Frame: floor under the robot's centre; x forward, y left, z up, mm.

- Holds the brush roller of a floor robot, leads its air to the bin, and lets the whole head follow the floor.
- Roller: axis x 7, z 17; radius 17.8; y -79 to 59.8. A 14 mm square bearing cap sits at its right end.
- Pivot: chassis saddles 4.25 wide at x 42, z 17, y -58 and 16; each has two cheeks 3.5 apart. Swing 2.5° down, 3.5° up.
- Chassis floor top, for the lower stop: z 14, beyond y -94.
- Upper stop: two ribs of the cowl at y ±75, lower edges at z 16, over the flange's rear edge.
- An 8 mm round lug of the chassis floor at x -29.5, y 0 carries the cowl's rear screw; the head must move past it.
- Fixed cowl above: inner radius 22.2 about x 7, z 18.3. Ahead of x 8.9 it covers only y -66 to 24.
- Air outlet: trapezoid 72 wide at x -12.3, 46 at x 1, centred on y -7, rising forward at 37°, on the cowl's sloping face z = 42.75 + 0.75x. The head's neck ends 3.4 mm under this face, measured square to it; a soft boot bonded to both joins them.
- Drive unit closes the left end at y 66; peak torque 0.11 N m.
- A removable guard hooks on below z 10.
- 150,000 a year.

Height is the tight dimension. The tunnel's radius of 19.4 mm leaves 1.6 mm round the roller for hair and crumbs. With a 1.7 mm wall its top stands at z 38.1, and the cowl's inside at 40.5. The head rises 2.1 mm at the roller, so about 0.3 mm remains.

ABS, moulded, lets one piece carry tunnel, air neck, pivots and guard seats. A core drawn downward forms tunnel and throat together; a slide from the left forms the open drive end and its two screw holes.

The trunnions are 4 mm thick and 8.8 mm long, on arms 3 mm wide that fit between the saddles' cheeks and keep the head from shifting sideways. Ribs run from the arms into the tunnel.

A 1.6 mm flange at z 10 stiffens the open underside. It has bars for the guard's hooks and windows for its latches. A toe at the right end lands on the chassis floor when the robot is lifted, and ends the drop.

CAD program (build123d, mm):

```python
"""Roller housing."""

import math
from build123d import *

DRAFT = 0.6  # degrees, on prisms over 3 mm high
PILOT_S = 1.75
HEIGHT = 60
FLOOR_TOP = 14
ROLLER_X = 7
ROLLER_Z = 17
TUNNEL_R, TUNNEL_WALL, TUNNEL_Y = 19.4, 1.7, (-80.5, 66)
GUARD_X = (-30, 35)
GUARD_Y = 93
LATCH_X, LATCH_Y = (-26, -20), [(34, 1), (-49, -1)]
LATCH_GAP = 4.4
TONGUE_Y = [44, -74]
FLANGE_Z = 10
FLANGE_TOP = 11.6
FLANGE_END = -21
HEAD_X = 42
HEAD_Y = [-58, 16]
TRUNNION = 4
HEAD_DROP = 2.5
HOUSING_SCREW = (-29.5, 0)
DRIVE_SCREWS = [(-17.5, 13.6), (13.5, 43.8)]  # x, z
THROAT_Y, THROAT_X, THROAT_W = -7, (-12.3, 1), (72, 46)
SLANT = 0.75
SLANT_Z = 42.75
NECK = -3.4


def polar(r, angle):
    return r * math.cos(math.radians(angle)), r * math.sin(math.radians(angle))


def poly(points, r=0):
    """A polygon with its corners rounded by r; a third number rounds that corner alone."""
    face = Face(Wire.make_polygon([(x, y, 0) for x, y, *_ in points]))
    for x, y, radius in (point for point in points if point[2:]):
        face = face.fillet_2d(radius, [face.vertices().sort_by_distance((x, y, 0))[0]])
    return face.fillet_2d(r, face.vertices()) if r else face


def rect(x0, x1, y0, y1, r=0):
    return poly([(x0, y0), (x1, y0), (x1, y1), (x0, y1)], r)


def disc(d, x=0, y=0):
    return Pos(x, y) * Face(Wire.make_circle(d / 2))


def path(*points):
    """A closed outline of lines; a point in a list of its own is the middle of an arc."""
    edges, here, through = [], points[0], None
    for point in (*points[1:], points[0]):
        if isinstance(point, list):
            through = point[0]
            continue
        edges.append(Edge.make_three_point_arc(here, through, point) if through else Edge.make_line(here, point))
        here, through = point, None
    return Face(Wire(edges))


def prism(outline, z0, z1, draft=None):
    """The outline, true to size at z0, drawn to z1 and narrowing by the draft."""
    draft = DRAFT * (abs(z1 - z0) > 3.01) if draft is None else draft
    solids = []
    for face in outline.faces():
        solid = Solid.extrude(Pos(Z=z0) * face, (0, 0, z1 - z0))
        if draft:
            sides = [f for f in solid.faces() if abs(f.normal_at().Z) < 0.5]
            solid = solid.draft(sides, Plane((0, 0, z0), z_dir=(0, 0, z1 - z0)), draft)
        solids.append(solid)
    return solids[0] if len(solids) == 1 else Compound(solids)


def along_y(section, y0, y1):
    """A section in (x, z), drawn along Y."""
    return Solid.extrude(Pos(Y=y0) * (Plane.XZ * section), (0, y1 - y0, 0))


def rounds(points, d, z0, z1, draft=None):
    one = prism(disc(d), z0, z1, draft)
    return [Pos(*point) * one for point in points]


def pad(outline, z0, z1, draft=None):
    add(prism(outline, z0, z1, draft))


def cut(*solids):
    add(list(solids), mode=Mode.SUBTRACT)


def pocket(outline, z0, z1, draft=None):
    cut(prism(outline, z0, z1, draft))


def holes(points, d, z0, z1, draft=0):
    cut(*rounds(points, d, z0, z1, draft))


def slant_z(x, lift=0):
    return SLANT_Z + SLANT * x + lift * math.hypot(1, SLANT)


def slant_plane(lift=0):
    return Plane((0, THROAT_Y, slant_z(0, lift)), x_dir=(1, 0, SLANT), z_dir=(-SLANT, 0, 1))


STRETCH = math.hypot(1, SLANT)


def throat_outline(grow=0, stretch=1):
    """Seen from above, or stretched to its true shape on the slope, along which it grows."""
    (x0, x1), (wide, narrow) = THROAT_X, THROAT_W
    x0, x1 = (x0 - grow / STRETCH) * stretch, (x1 + grow / STRETCH) * stretch
    return poly([(x0, -wide / 2 - 2 * grow), (x1, -narrow / 2 - grow / 2), (x1, narrow / 2 + grow / 2), (x0, wide / 2 + 2 * grow)], 1.5 + grow * stretch / STRETCH)


def tunnel(r, y0, y1):
    side = lambda way: [(ROLLER_X + way * (r + 0.15), FLANGE_Z), (ROLLER_X + way * polar(r, 2)[0], ROLLER_Z + polar(r, 2)[1])]
    section = path(*side(1), [(ROLLER_X, ROLLER_Z + r)], *side(-1)[::-1])
    return along_y(section, y0, y1) & prism(rect(-60, 60, y0, y1 + 5), FLANGE_Z, HEIGHT)


def cap_seat(grow=0):
    return prism(rect(ROLLER_X - 7.25 - grow, ROLLER_X + 7.25 + grow, TUNNEL_Y[0] - 6.1 - grow, TUNNEL_Y[0] + 1), FLANGE_Z, ROLLER_Z + 7 + grow)


def throat(grow=0):
    return Pos(-NECK * SLANT / STRETCH, THROAT_Y) * prism(throat_outline(grow + 0.3), FLANGE_Z, 50)


def swing(x, angle):
    """How far a point of the head rises or falls."""
    return (HEAD_X - x) * math.tan(math.radians(angle))


def latch_window(y, way):
    return rect(LATCH_X[0] - 0.4, LATCH_X[1] + 0.4, *sorted((y + way * 1.6, y - way * (LATCH_GAP + 1.7))))


(x0, x1), (y0, y1), outer = GUARD_X, TUNNEL_Y, TUNNEL_R + TUNNEL_WALL
toe, r = FLOOR_TOP + swing(ROLLER_X - 1, HEAD_DROP), TRUNNION / 2
rib = poly([(ROLLER_X, FLANGE_TOP), (x1, FLANGE_TOP), (x1 + 0.1, ROLLER_Z + r - 0.5), (ROLLER_X, ROLLER_Z + r - 0.5)])
with BuildPart() as housing:  # the gear case closes its left end
    add(throat(2.1))
    split(bisect_by=slant_plane(NECK), keep=Keep.BOTTOM)
    add(tunnel(outer, y0 - TUNNEL_WALL, y1))
    add(cap_seat(TUNNEL_WALL))
    pad(poly([(x0, -GUARD_Y), (x1, -GUARD_Y), (x1, y1), (FLANGE_END, y1), (FLANGE_END, GUARD_Y), (x0, GUARD_Y)]), FLANGE_Z, FLANGE_TOP)
    pad(rect(ROLLER_X - 1.1, ROLLER_X + 1.1, -GUARD_Y, y0 - 7), FLANGE_TOP, toe + 2.5)
    pad(rect(ROLLER_X - 1, ROLLER_X + 1, -GUARD_Y - 4, 1 - GUARD_Y), toe, toe + 2.5)  # lands on the chassis when the robot is lifted
    for y in HEAD_Y:
        add(along_y(rib, y - 2, y + 2) & prism(rect(0, HEAD_X, y - 1.6, y + 1.6), FLANGE_TOP, HEIGHT))
        pad(rect(x1 - 1, HEAD_X, y - 1.5, y + 1.5), ROLLER_Z - r + 0.5, ROLLER_Z + r - 0.5)
        add(along_y(disc(TRUNNION, HEAD_X, ROLLER_Z), y - 4.4, y + 4.4))
    for y in TONGUE_Y:  # bars for the guard's hooks
        pad(rect(x1 - 1, x1 + 3.5, y - 7.5, y + 7.5), FLANGE_Z, FLANGE_TOP)
        pocket(rect(x1 - 5.5, x1 + 0.5, y - 5.3, y + 5.3), FLANGE_Z, FLANGE_TOP)
    for (x, z), foot in zip(DRIVE_SCREWS, (FLANGE_TOP, ROLLER_Z + TUNNEL_R - 2)):
        add(prism(rect(x - 2.4, x + 2.4, y1 - 6.5, y1 + 1), foot, z + 2.4) & along_y(rect(-50, 50, 0, 50), 0, y1))
        cut(along_y(disc(PILOT_S, x, z), y1 - 5.5, y1))
    cut(tunnel(TUNNEL_R, y0, y1 + 1), cap_seat(), throat())
    holes([HOUSING_SCREW], 10, FLANGE_Z, FLANGE_TOP)
    cut(*[prism(latch_window(*latch), FLANGE_Z, FLANGE_TOP) for latch in LATCH_Y])

result = housing.part
```
